- Two of these grip a steel arm between them, so that a robot's head slips when a child forces it, and the worm drive is spared.
- The drive gives 1.5 N m, which must pass. Slipping should begin a little above that.
- Pin: 8 mm, with two flats 6 apart. The washers must turn with it. The first one stands on the steps where the flats end.
- Arm: 2 mm mild steel, turning on the pin with a hole of 8.1.
- Clamping: 390 N from disc springs, 16 outside and 8.2 inside. Their outer edge bears on the second washer.
- A fixed lug passes at radius 17.2 from the pin's axis.
- Dry, and never greased after assembly.
- 6,000 a year.

Friction torque depends on force, friction and radius, and the force is given here. Flat washers don't press evenly out to the rim, however wide they are. The springs press at a radius of 8 and the pin's steps hold at 4, and flat sheets bend between them, so the mean radius is only about 6. With two faces and a friction of 0.25 that makes 2 x 0.25 x 390 N x 6 mm = 1.17 N m, a fifth less than the drive's 1.5. Flat washers slip too early.

So the washer is 21 outside, and the middle of its rubbing face is turned 0.2 deep out to a diameter of 17. The ring that is left rubs at 9.5, which makes 2 x 0.25 x 390 N x 9.5 mm = 1.85 N m, a quarter above what the drive needs. Should new washers press only on the ring's inner edge, at 8.5, they still hold 1.66 N m. The outside of 21 leaves 6.7 to the lug.

Brass runs on steel without seizing, and comes as flat half-hard sheet. The washer is laser-cut from 2 mm, recessed on a lathe and tumbled, to take the burr off its rubbing ring. The springs and the pin's steps press only near the middle, and the washer carries their force out to the ring. It bends by less than 0.1 in doing so, and the recess of 0.2 keeps its middle clear of the arm.

The hole is 8.2 with flats 6.2 apart, so it slides onto the pin and turns with it. The washers then slip on the arm's faces and not on the pin. Both washers are alike, and the ring of each must face the arm.

The part in build123d (millimetres):

```python
"""Friction washer. Keyed to the drive pin. Two of them grip the swing arm, so that a forced head slips and spares the worm."""

from build123d import *

THICK_SHEET = 2
PIN_FLATS = 6
FRICTION_D = 21
RECESS_D, RECESS = 17, 0.2  # turned into the face toward the arm, so that only the ring around it rubs
UP = (Align.CENTER, Align.CENTER, Align.MIN)
SIDES = (1, -1)  # the hole's flats, toward +y and -y
Z = Vector(0, 0, 1)


def d_bore(d, flat, z0, z1, draft=0, flats=1):
    """A hole along z with a flat toward +y, or one on each side, which widens from z0 by the draft."""
    with BuildPart() as hole:
        with BuildSketch(Plane.XY.offset(z0)):
            Circle(d / 2)
            with Locations(*[(0, s * (flat + d / 2)) for s in SIDES[:flats]]):
                Rectangle(d, d, mode=Mode.SUBTRACT)
        extrude(amount=abs(z1 - z0), dir=Z * (z1 - z0), taper=-draft)
    return hole.part


d = FRICTION_D
flats = PIN_FLATS

with BuildPart() as washer:
    Cylinder(d / 2, THICK_SHEET, align=UP)
    add(d_bore(8.2, flats / 2 + 0.1, 0, THICK_SHEET, flats=2), mode=Mode.SUBTRACT)
    with Locations((0, 0, THICK_SHEET - RECESS)):
        Cylinder(RECESS_D / 2, RECESS, align=UP, mode=Mode.SUBTRACT)

result = washer.part
```
